This plate covers the water trough of a mist fireplace, carries decorative stones, and swings up for cleaning. Sizes are from the hinge line and the middle of the length.

- Well: ends at ±855 mm, front edge 229 mm forward. Ledges 16 mm wide carry the plate at the front and part of the ends.
- Hinges at 0 and ±575 mm: knuckles 60 mm long, 8 mm in diameter; M4 studs 13 mm forward, 40 mm apart. Together they resist with 4.5 N·m.
- Three nozzles, 441 mm long at 508 mm pitch, rise through the plate 97 to 110 mm forward. Warm air and light need the space behind them, back to 65 mm.
- A rim and ribs of 1.4 kg are welded on round that opening.
- Stones: 100 N, removed before opening.
- One hand opens it with 60 N at most. The visible glass starts 22 mm above the plate; the floor ahead of the well is free for 55 mm.
- Constant mist; 200 a year.

Weight decides the lifting force, so I use 2 mm S235, laser cut and powder coated after welding, with the studs masked.

The plate is 1707 mm long and ends 227.5 mm in front of the hinge line, 1.5 mm clear of the well. One slot of 1520 x 51 mm serves all three nozzles and the rising air. Notches of 62 mm clear the knuckles.

For the hand, a 60 mm wide tab is bent up from the front edge, with a 20 mm lip pointing forward. It stands 20 mm high, below the visible glass, and leaves 18 mm for fingertips. Its two 2 mm bend reliefs run only 6 mm into the plate, so the front ledge closes them from below.

With rim and ribs the weight gives about 7.1 N·m. Adding the hinges, (7.1 + 4.5) / 0.238 = 49 N at the lip. Bending at the tab's root, between the ends of the reliefs, is then about 20 MPa.

CAD program (FreeCAD, mm):

```python
"""Media door. The lifting tab is bent up from its front edge, between two reliefs that the front ledge closes from below."""

import FreeCAD as App
import Part
from FreeCAD import Vector

SHEET = 2
WELL_L = 1710
WELL_W = 274
PLATE_PLAY = 1.5
HINGE_X = 575
HINGE_Y = 92
SEAM = 2
HINGES_X, MEDIA_SCREW_PITCH = (-HINGE_X, 0, HINGE_X), 40
MEDIA_SCREWS_X = [x + s * MEDIA_SCREW_PITCH / 2 for x in HINGES_X for s in (-1, 1)]
HINGE_L = 60
KNUCKLE = 8
HINGE_STUD_Y = 13
DOOR_L = WELL_L - 2 * PLATE_PLAY
DOOR_EDGE = WELL_W / 2 - PLATE_PLAY
RIM_L = 1524
RIM_W = 55
RIM_Y = 3
GRIP_L, GRIP_W, GRIP_H, GRIP_R = 60, 20, 20, 5  # lifting tab on the door's front edge, lower than the glass frame's edge


def plate(x, y, length, width):
    """A rectangle of sheet centred on x, y."""
    return Part.makeBox(length, width, SHEET, Vector(x - length / 2, y - width / 2, 0))


def media_sheet(edge):
    """The sheet between the seam and a long edge of the well, notched for the hinges' knuckles."""
    seam = -SEAM / 2
    sheet = plate(0, (seam + edge) / 2, DOOR_L, seam - edge)
    cuts = [plate(x, 0, HINGE_L + SEAM, KNUCKLE + SEAM) for x in HINGES_X]
    cuts += [Part.makeCylinder(2, SHEET, Vector(x, -HINGE_STUD_Y, 0)) for x in MEDIA_SCREWS_X]
    cuts.append(plate(0, RIM_Y - HINGE_Y, RIM_L - 2 * SHEET, RIM_W - 2 * SHEET))
    return sheet.cut(cuts)


def tab_opening(edge, root):
    """The tab's place in the sheet, with a round-ended relief on each side."""
    near, far = GRIP_L / 2, GRIP_L / 2 + SHEET
    middle = (near + far) / 2
    end = edge + root
    start = end - SHEET / 2  # of the reliefs' round ends
    outside = Part.makePolygon([
        Vector(-far, start, 0),
        Vector(-far, edge - root, 0),
        Vector(far, edge - root, 0),
        Vector(far, start, 0),
    ])
    right = Part.Arc(Vector(far, start, 0), Vector(middle, end, 0), Vector(near, start, 0)).toShape()
    inside = Part.makePolygon([
        Vector(near, start, 0),
        Vector(near, end, 0),
        Vector(-near, end, 0),
        Vector(-near, start, 0),
    ])
    left = Part.Arc(Vector(-near, start, 0), Vector(-middle, end, 0), Vector(-far, start, 0)).toShape()
    wire = Part.Wire(outside.Edges + [right] + inside.Edges + [left])
    return Part.Face(wire).extrude(Vector(0, 0, SHEET))


def fillet_at(shape, radius, points):
    """Round the edges whose midpoints are given."""
    edges = [e for e in shape.Edges if any(e.CenterOfMass.distanceToPoint(p) < 0.001 for p in points)]
    return shape.makeFillet(radius, edges)


def lifting_tab(edge, root):
    """The bent tab, from its root in the sheet to its rounded lip."""
    inner, outer = SHEET, 2 * SHEET  # bend radii
    top = GRIP_H + SHEET
    profile = [
        (edge + root, 0),
        (edge, 0),
        (edge, GRIP_H),
        (edge - GRIP_W, GRIP_H),
        (edge - GRIP_W, top),
        (edge + SHEET, top),
        (edge + SHEET, SHEET),
        (edge + root, SHEET),
    ]
    wire = Part.makePolygon([Vector(-GRIP_L / 2, y, z) for y, z in profile + profile[:1]])
    tab = Part.Face(wire).extrude(Vector(GRIP_L, 0, 0))
    tab = fillet_at(tab, outer, [Vector(0, edge, 0), Vector(0, edge + SHEET, top)])
    tab = fillet_at(tab, inner, [Vector(0, edge + SHEET, SHEET), Vector(0, edge, GRIP_H)])
    return fillet_at(tab, GRIP_R, [Vector(s * GRIP_L / 2, edge - GRIP_W, GRIP_H + SHEET / 2) for s in (-1, 1)])


edge, root = -DOOR_EDGE - HINGE_Y, 3 * SHEET

result = media_sheet(edge).cut(tab_opening(edge, root)).fuse(lifting_tab(edge, root)).removeSplitter()
Part.show(result)
```
